We need the left side cover of a robot's deck, five a year. Behind it a 45 W computer must get air. It also carries an emergency stop, which has to be within reach but well away from the arm, whose axis is at y 160.

Datum is the floor under the axle's middle; y runs forward, x is the distance to the left.
- Top panel: underside at height 409, edge at x 182 from y -238 to 282, with 4.5 mm holes 14 mm inside that edge at y -120, 33 and 186.
- End covers: upright at y -280 and 370 from height 285 to 330, then leaning in to the panel's ends. They stop at x 227 below and 179 above.
- Stop button: 16 mm body, 30 mm head, 34 mm deep behind.

People may push it with 50 N.

The cover follows the end covers' profile, so it is one 2 mm sheet of 5052 aluminium with two bends: an upright band 45 mm high, a slope that leans in 48 mm over 79, and a 21 mm flange under the top panel. The two bends stiffen the long sheet against a push.

It runs the full 650 mm at the foot and 520 mm at the top, and covers the end covers' edges with a gap of 0.9 mm along the band. Just above the knee, where the slope leans in, straight edges would leave no gap at the rear cover and foul by 0.1 mm at the front one. The end covers' designer is therefore asked to cut their edges back by 1 mm at the knee, starting 2 mm under it and running out to nothing at the panel. That leaves at least 0.7 mm. The flange is cut back at its ends so that it does not meet theirs.

Nine 38 mm holes in the slope let out the warm air. They open 9 x 11.3 = 102 cm² and leave 19 mm of metal between neighbours. A 125 x 20 mm slot in the band adds to that.

The stop sits in a 16.2 mm hole in the band at y -200, 360 mm behind the arm's axis. That meets the need only in part: the arm reaches 0.9 m and can still come there, and at height 306 one has to stoop for the button, where 600 mm is the usual least. No place on this sheet cures that: its furthest corner is 0.5 m from the axis, and it ends 409 mm up. The robot therefore also has a second stop on its deck, 607 mm up, and a hand-held radio stop. The second one stands only 0.3 m from the axis, so the radio stop alone can be struck clear of the arm, and whoever works near the arm must carry it. Whether that is enough is for the lead engineer to decide. All openings are laser-cut in the flat. The edges are brushed, and the sheet is powder-coated black. The red stop needs a yellow ground, which the black sheet lacks: a self-adhesive yellow disc of 40 mm is stuck round its hole before the button goes in. It shows 5 mm all round the 30 mm head, and ends 1 mm above the band's lower edge. The model below holds only the sheet, without the disc.

The model, in CadQuery:

```python
"""Left skirt. Its x is the brief's y; its y runs up from the foot, at height 285; its z runs inward from the band's outer face, at the brief's x 230."""

import math
import cadquery as cq

CLEAR = {2: 2.4, 2.5: 2.9, 3: 3.4, 4: 4.5, 5: 5.5, 6: 6.6, 8: 9.0}  # ISO 273, medium
EDGE_BREAK = 0.3  # brushed onto the open edges of sheet that is too long for the tumbler
PLATE_T = 3
DECK_REAR = -280
DECK_FRONT = 370
SKIRT_Z, KNEE_Z, DECK_Z = 285, 330, 412
PANEL_UNDER = DECK_Z - PLATE_T
SIDE_INSET, REAR_INSET, FRONT_INSET = 48, 42, 88
SKIRT_T = 2
SKIRT_FLANGE = 21
SKIRT_SCREW = 14
VENT_D = 38
SIDE_VENTS = 9
SIDE_PITCH = 57
SLOT_SIZE, SLOT_Y, SLOT_Z = (125, 20), -10, 304
SIDE_SCREW_Y = (-120, 33, 186)
STOP_Y, STOP_Z, STOP_D = -200, 306, 16  # on the left skirt's band, at the corner furthest from the arm; a yellow disc of 40 is stuck round it


def setback(angle, t):
    """From a bend's sharp corner to where its radius starts, on the outer face."""
    return 2 * t * math.tan(math.radians(angle) / 2)


def bend(rear, front, y, angle):
    """A bend that folds up from the end of a flat leg, with an inside radius of one thickness."""
    return (
        cq.Workplane("XZ", origin=(0, y, 0))
        .moveTo((rear + front) / 2, SKIRT_T / 2)
        .rect(front - rear, SKIRT_T)
        .revolve(angle, (0, 2 * SKIRT_T), (1, 2 * SKIRT_T))
    )


def after_bend(y, angle):
    """Where the next leg starts, once folded up."""
    return (
        cq.Location((0, y, 2 * SKIRT_T))
        * cq.Location((0, 0, 0), (1, 0, 0), angle)
        * cq.Location((0, 0, -2 * SKIRT_T))
    )


TOP_REAR = DECK_REAR + REAR_INSET
TOP_FRONT = DECK_FRONT - FRONT_INSET
CUT_REAR, CUT_FRONT = TOP_REAR + 3, TOP_FRONT - 3

rise = PANEL_UNDER - KNEE_Z
lean = math.degrees(math.atan2(SIDE_INSET, rise))
knee_setback = setback(lean, SKIRT_T)
crown_setback = setback(90 - lean, SKIRT_T)

# flat lengths of the three legs
band_l = KNEE_Z - SKIRT_Z - knee_setback
slope_l = math.hypot(SIDE_INSET, rise) - knee_setback - crown_setback
flange_l = SKIRT_FLANGE - crown_setback

SIDE_VENT_Y = [
    (DECK_REAR + DECK_FRONT) / 2 + SIDE_PITCH * (k - (SIDE_VENTS - 1) / 2)
    for k in range(SIDE_VENTS)
]

# upright band, with the slot and the stop button's hole
slot = (
    cq.Workplane("XY", origin=(SLOT_Y, SLOT_Z - SKIRT_Z, 0))
    .box(*SLOT_SIZE, SKIRT_T, centered=(True, True, False))
    .edges("|Z")
    .fillet(7)
)
band = (
    cq.Workplane("XY")
    .polyline([
        (DECK_REAR + 1, 0),
        (DECK_FRONT - 1, 0),
        (DECK_FRONT, 1),
        (DECK_FRONT, band_l),
        (DECK_REAR, band_l),
        (DECK_REAR, 1),
    ])
    .close()
    .pushPoints([(STOP_Y, STOP_Z - SKIRT_Z)])
    .circle((STOP_D + 0.2) / 2)
    .extrude(SKIRT_T)
    .cut(slot)
    .faces("|Z")
    .edges("not >Y")
    .chamfer(EDGE_BREAK)
)

# slope, with the vents
slope = (
    cq.Workplane("XY")
    .polyline([
        (DECK_REAR, 0),
        (DECK_FRONT, 0),
        (TOP_FRONT + FRONT_INSET * 5 / slope_l, slope_l - 5),
        (CUT_FRONT, slope_l),
        (CUT_REAR, slope_l),
        (TOP_REAR - REAR_INSET * 5 / slope_l, slope_l - 5),
    ])
    .close()
    .pushPoints([(x, slope_l / 2) for x in SIDE_VENT_Y])
    .circle(VENT_D / 2)
    .extrude(SKIRT_T)
    .faces("|Z")
    .edges("not (<Y or >Y)")
    .chamfer(EDGE_BREAK)
)

# flange under the top panel; its screw holes keep their edges
flange = (
    cq.Workplane("XY")
    .polyline([
        (CUT_REAR, 0),
        (CUT_FRONT, 0),
        (CUT_FRONT - flange_l, flange_l),
        (CUT_REAR + flange_l, flange_l),
    ])
    .close()
    .extrude(SKIRT_T)
    .faces("|Z")
    .edges("not <Y")
    .chamfer(EDGE_BREAK)
    .cut(
        cq.Workplane("XY")
        .pushPoints([(x, flange_l - SKIRT_FLANGE + SKIRT_SCREW) for x in SIDE_SCREW_Y])
        .circle(CLEAR[4] / 2)
        .extrude(SKIRT_T)
    )
)

at_slope = after_bend(band_l, lean)
at_flange = at_slope * after_bend(slope_l, 90 - lean)
crown_bend = bend(CUT_REAR, CUT_FRONT, slope_l, 90 - lean)

result = (
    band
    .union(bend(DECK_REAR, DECK_FRONT, band_l, lean))
    .union(cq.Workplane(obj=slope.val().moved(at_slope)))
    .union(cq.Workplane(obj=crown_bend.val().moved(at_slope)))
    .union(cq.Workplane(obj=flange.val().moved(at_flange)))
)
```
